A mobile robot bench has one of these along each long side, under its top. Lengths x run from the rail's middle, depths from the top's underside, and insets from the inner face of the end panels' side sheets.

- Top: M6 screws from above at x = ±225 and ±545, inset 25 mm.
- End panels: their sheet lies on the outer side, with M6 screws at x = ±620 and ±663, 35 mm deep. Their end faces stand at x = ±710.
- Two cross members come in from the inner side at x = ±487. Each has a seat facing down, 58 mm deep, with an M5 thread at inset 25 mm, and ends at inset 15 mm. From inset 43 mm to that end its top lies 8 mm deep. Allow 1 mm for shims.
- Load: 300 N spread along it, and 1.2 kN at a cross member.
- Workshop use, with knocks and coolant.
- Earth: the frame's pieces are bonded through their screws, in bare threads.
- 400 a year.

The cross members have to slide in from one side and rest on something below, while the top and panels need flat faces above and outside. A channel open inward gives all three. Its depth follows: 58 + 1 mm of shims + a 6 mm flange = 65 mm. Six millimetres also gives the M6 screws a full diameter of thread, so no nuts are needed.

Rolled channel of this height won't do: its sloping flanges are about 7.5 mm thick and leave only 57.5 mm for the 58 mm seat. So I fold the rail from 6 mm S235 plate, 1,360 mm long, which stays 30 mm short of each end face. The folds, drawn sharp here, get an inner radius of 8 mm; they end at inset 14 mm, just short of the cross members. Then I mill the notches, drill, tap and powder coat it, with the eight threads plugged so that they stay bare. The lower flange has plain holes for the M5 screws.

Eight notches, 26 mm wide and 13 mm deep with bevelled edges, break the outer top edge. The hardest-worked section is the first notch inward from a cross member. Ignoring the cut-off top flange, 3,800 mm³ remains. The cross member puts 0.12 × 1,200 N × 0.96 m = 138 N m there and the spread load 37 N m, which together give 46 MPa.

The part in CadQuery (millimetres):

```python
"""Top rail, drawn where it stands on the bench.

Z runs up from the floor, with the top's underside at 765; Y runs from the bench's middle, with the side sheet's inner face at 385.
"""

import cadquery as cq

ARM_X = 582
CLEARANCE = {2.5: 2.9, 3: 3.4, 4: 4.5, 5: 5.5, 6: 6.6, 8: 9, 10: 11}
TOP = 10
TOP_Z = 775
FRAME_TOP = TOP_Z - TOP
PANEL_Y = 388
PANEL = 3
RETURN_BOLT_X, RETURN_BOLT_Z = (620, 663), (177, 730)
SECTION_WALL, FLANGE = 6, 40
LONG_RAIL = 1360
TOP_RAIL_HEIGHT = 65
RAIL_Y = PANEL_Y - PANEL
RAIL_HOLE_Y = 360
TOP_NOTCHES, TOP_NOTCH = (105, 315, 525, 645), (26, 13, 6)  # places each side; width, depth, corner
NOTCH_REACH, NOTCH_BEVEL = 8, 2
TOP_SCREW_X = (225, 545)
RISER_BOLT = 95
MEMBER_X = ARM_X - RISER_BOLT
SIDES = (-1, 1)


def both_sides(places):
    return sorted(side * place for side in SIDES for place in places)


def channel_points(back, bottom, height):
    """A channel, its folds drawn sharp, whose flanges point away from its back, toward the lower coordinate."""
    tip, web, top = back - FLANGE, back - SECTION_WALL, bottom + height
    return [(tip, bottom), (back, bottom), (back, top), (tip, top), (tip, top - SECTION_WALL),
            (web, top - SECTION_WALL), (web, bottom + SECTION_WALL), (tip, bottom + SECTION_WALL)]


def rail_notches(places, notch, top, margin=0):
    width, depth, corner = notch
    profile = cq.Sketch().rect(width + 2 * margin, 2 * (depth + margin)).vertices().fillet(corner + margin)
    return (
        cq.Workplane("XZ", origin=(0, RAIL_Y, 0))
        .pushPoints([(x, top) for x in both_sides(places)])
        .placeSketch(profile)
    )


top = FRAME_TOP
height = TOP_RAIL_HEIGHT
places = TOP_NOTCHES
notch = TOP_NOTCH

rail = (
    cq.Workplane("YZ")
    .polyline(channel_points(RAIL_Y, top - height, height))
    .close()
    .extrude(LONG_RAIL / 2, both=True)
    .cut(rail_notches(places, notch, top).extrude(NOTCH_REACH))
    .cut(rail_notches(places, notch, top, NOTCH_BEVEL).extrude(NOTCH_BEVEL + 1, taper=45))
)

# M6 threads for the return bolts, through the web
rail = rail.cut(
    cq.Workplane("XZ", origin=(0, RAIL_Y, 0))
    .pushPoints([(x, RETURN_BOLT_Z[1]) for x in both_sides(RETURN_BOLT_X)])
    .circle(6 / 2)
    .extrude(SECTION_WALL + 1)
)

# M6 threads for the top's screws, through the upper flange
rail = rail.cut(
    cq.Workplane("XY", origin=(0, 0, top))
    .pushPoints([(x, RAIL_HOLE_Y) for x in both_sides(TOP_SCREW_X)])
    .circle(6 / 2)
    .extrude(-(SECTION_WALL + 1))
)

# M5 clearance holes, through the lower flange
rail = rail.cut(
    cq.Workplane("XY", origin=(0, 0, top - height))
    .pushPoints([(side * MEMBER_X, RAIL_HOLE_Y) for side in SIDES])
    .circle(CLEARANCE[5] / 2)
    .extrude(SECTION_WALL + 1)
)

result = rail
```
